Each side of a robot's wrist has a belt drive that needs a cover against spatter and water, to IP65. Datum: the wrist's tilt axis at the side face, x toward the tool. The face is round there, 100 mm in radius, with a tail 146 mm wide that ends at x = −317 mm. It has M6 threads every 45° on a 166 mm circle, except at the rear, and four more at x = −200, y = ±61 and x = −286, y = ±46. The pulleys are 67 mm across and stand out 35.5 mm with their screws, at x = 0 and −244 on one side, at 0 and −160 on the other. On one side a reducer's 128 mm end turns flush with the face. One side also carries a hose clamp at x = −234, with two M6 screws 54 mm apart. Robots a year: 800, each with two covers.

One casting for both sides halves the patterns, and 1,600 a year then come from a single one. So the hood is long enough for the 244 mm belt, and the shorter drive simply leaves part of it empty. The outline is symmetrical about x, so the same part fits left and right.

The flange is 8 mm thick and keeps within the wrist's face, at 96 mm radius. Its joint face is milled flat for sealant. A relief 1 mm deep and 132 mm across keeps it off the turning reducer.

The hood has 5 mm walls and 38 mm of height inside, 2.5 mm above the pulleys' screws. Its sides lean by 5° so that the pattern draws from the sand. A raised pad over the tail takes the hose clamp; on the other side it stays unused, which costs little metal.

Aluminium A356 shrugs off spatter and adds little mass to the wrist.

The part in FreeCAD (millimetres):

```python
"""Wrist cover."""

import math
import FreeCAD as App
import Part
from FreeCAD import Vector

Z = Vector(0, 0, 1)


def polar(radius, angle, x=0, y=0):
    return x + radius * math.cos(math.radians(angle)), y + radius * math.sin(math.radians(angle))


LEAST_NECK_R = 40
FINE_STOCK = 2.5  # cast onto the joint face, to be milled off
A5_CARRIER = 128
CLAMP_WIDTH, CLAMP_PITCH = 30, 54
A5_CROSS_X = -244
WRIST_COVER_T, WRIST_COVER_HEIGHT = 8, 43
WRIST_COVER_RING = tuple(polar(83, 45 * k) for k in range(-3, 4))
WRIST_COVER_TAIL = ((-200, -61), (-200, 61), (-286, -46), (-286, 46))
WRIST_COVER_R, WRIST_COVER_WAIST, HOOD_R = 96, 71, 50


def line(a, b):
    return Part.LineSegment(a, b).toShape()


def arc(a, b, c):
    return Part.Arc(a, b, c).toShape()


def keyhole(head, waist, z, inset=0):
    """The outline of the wrist's side covers, drawn in by inset."""
    head, waist, neck = head - inset, waist - inset, LEAST_NECK_R + inset
    y = waist + neck
    x = -math.sqrt((head + neck) ** 2 - y ** 2)
    centre = Vector(x, y, 0)
    inward = centre * (-1 / centre.Length)
    middle = inward + Vector(0, -1, 0)
    middle.normalize()
    on_head = centre + inward * neck
    on_neck = centre + middle * neck

    def at(px, py):
        return Vector(px, py, z)

    return Part.Wire([
        arc(at(on_head.x, -on_head.y), at(head, 0), at(on_head.x, on_head.y)),
        arc(at(on_head.x, on_head.y), at(on_neck.x, on_neck.y), at(x, waist)),
        line(at(x, waist), at(A5_CROSS_X, waist)),
        arc(at(A5_CROSS_X, waist), at(A5_CROSS_X - waist, 0), at(A5_CROSS_X, -waist)),
        line(at(A5_CROSS_X, -waist), at(x, -waist)),
        arc(at(x, -waist), at(on_neck.x, -on_neck.y), at(on_head.x, -on_head.y)),
    ])


def oblong(length, width, radius, x, z, inset=0):
    """A rounded rectangle centred on (x, 0), drawn in by inset."""
    u, v, r = length / 2 - radius, width / 2 - radius, radius - inset
    corners = []
    for a, b, start in ((1, 1, 0), (-1, 1, 90), (-1, -1, 180), (1, -1, 270)):
        corners.append([Vector(*polar(r, start + turn, x + a * u, b * v), z) for turn in (0, 45, 90)])
    edges = []
    for k, corner in enumerate(corners):
        edges.append(arc(*corner))
        edges.append(line(corner[2], corners[(k + 1) % 4][0]))
    return Part.Wire(edges)


def tapered(outline, sizes, z, height, taper):
    inset = height * math.tan(math.radians(taper))
    return Part.makeLoft([outline(*sizes, z), outline(*sizes, z + height, inset)], True, True)


def hood(half, top, rounding):
    dome = tapered(keyhole, (half + 14, half), -FINE_STOCK, top + FINE_STOCK, 5)
    rim = [e for e in dome.Edges if e.BoundBox.ZMin > top - 0.01]
    return dome.makeFillet(rounding, rim)


WRIST_COVER_HEADS = WRIST_COVER_T - 1
WRIST_COVER_PAD = Vector(A5_CROSS_X + 10, 0, WRIST_COVER_HEIGHT + 9)


def wrist_cover_casting():
    flange = tapered(keyhole, (WRIST_COVER_R, WRIST_COVER_WAIST), -FINE_STOCK, WRIST_COVER_T + FINE_STOCK, 3)
    dome = hood(HOOD_R, WRIST_COVER_HEIGHT, 11)
    boss = Part.makeCone(42 + 4 * math.tan(math.radians(30)), 42, 4, Vector(0, 0, WRIST_COVER_HEIGHT - 2))
    pad = tapered(oblong, (CLAMP_WIDTH, 74, 10, WRIST_COVER_PAD.x), WRIST_COVER_PAD.z - 12, 12, 5)
    cover = flange.fuse(dome).fuse(boss).fuse(pad).removeSplitter()
    return cover.cut(hood(HOOD_R - 5, WRIST_COVER_HEIGHT - 5, 6))


cover = wrist_cover_casting()

# joint face
cover = cover.cut(Part.makeBox(440, 240, 10, Vector(-330, -120, -10)))

# carrier relief: clears the A5 reducer's turning carrier
cover = cover.cut(Part.makeCylinder((A5_CARRIER + 4) / 2, 2, Vector(0, 0, -1)))

# M6 threads for the line clamp, 9 deep in 11 deep drill holes
profile = [(0, 0), (3, 0), (3, -9), (2.5, -9), (2.5, -11), (0, -12.5), (0, 0)]
section = Part.Face(Part.makePolygon([Vector(r, 0, h) for r, h in profile]))
thread = section.revolve(Vector(0, 0, 0), Z, 360)
for y in (-CLAMP_PITCH / 2, CLAMP_PITCH / 2):
    cover = cover.cut(thread.translated(WRIST_COVER_PAD + Vector(0, y, 0)))

# spot faces and clearance holes for the M6 cover screws
for x, y in WRIST_COVER_RING + WRIST_COVER_TAIL:
    cover = cover.cut(Part.makeCylinder(11 / 2, 3, Vector(x, y, WRIST_COVER_HEADS)))
    cover = cover.cut(Part.makeCylinder(6.6 / 2, WRIST_COVER_HEADS + 2, Vector(x, y, -1)))

result = cover
Part.show(result)
```
